- Lies between a flat deck and the battery strapped on it. It must stop the pack from sliding and keep it off the screw heads.
- Datum: deck's top face, on the centreline at the aircraft's centre; x left, y aft, mm.
- Battery: 860 g, 42 wide, from y = -60 to 91. Its lower long edges are rounded to 9, so the flat underside is 24 wide.
- Screw heads, 5.7 across and 1.65 high, at (±13, -29) and (±17, 32.5).
- A fixed stop begins at y = 80.5.
- Two straps pull the pack down.
- Rain, dust, -20 to 40 °C.
- Yearly need: 2,000.

Grip and a little give point to rubber, and a flat outline suits die-cutting. EPDM stands weather and cold. Self-adhesive sheet fixes it to the deck without fasteners.

The sheet is 3 mm thick. That puts the pack 1.35 mm above the 1.65 mm screw heads before the straps squeeze it.

At 30 mm wide, the pad spans the 24 mm flat of the pack. It runs from y = -55 to 80: the front edge stays under the pack, and the rear one ends 0.5 mm before the stop. Round cut-outs of 4 mm radius clear each screw head by 1.15 mm, so the screws can be reached with the pad in place. The outer corners have a 3 mm radius and those at the cut-outs 1 mm, so that they don't lift or tear.

CAD program (build123d, mm):

```python
"""Battery pad."""

from build123d import *

SIDES = (1, -1)
LOBE_R = 4
FRONT_POST = (13, -29)
MIDDLE_POST = (17, 32.5)
PAD_T, PAD_W, PAD_FRONT, PAD_BACK = 3, 30, -55, 80


def round_corners(sketch, inside, outside):
    """Rounds every sharp corner of a plate's outline: inside ones for the cutter, outside ones for the hand."""
    for radius, hollow in ((inside, True), (outside, False)):
        face, corners = sketch.sketch_local.face(), []
        for v in face.outer_wire().vertices():
            at = Vector(v)
            ways = [e.tangent_at(0) if (e.position_at(0) - at).length < 1e-4 else -e.tangent_at(1)
                    for e in face.outer_wire().edges() if any((Vector(w) - at).length < 1e-4 for w in e.vertices())]
            between = ways[0] + ways[1]
            if between.length > 0.02 and face.is_inside(at + between.normalized() * 0.05) != hollow:
                corners.append(v)
        if corners and radius:
            fillet(corners, radius)


with BuildPart() as part:
    with BuildSketch() as sketch:
        with Locations((0, (PAD_FRONT + PAD_BACK) / 2)):
            RectangleRounded(PAD_W, PAD_BACK - PAD_FRONT, 3)
        with Locations(*[(s * x, y) for x, y in (FRONT_POST, MIDDLE_POST) for s in SIDES]):
            Circle(LOBE_R, mode=Mode.SUBTRACT)
        round_corners(sketch, 0, 1)
    extrude(amount=PAD_T)

result = part.part
```
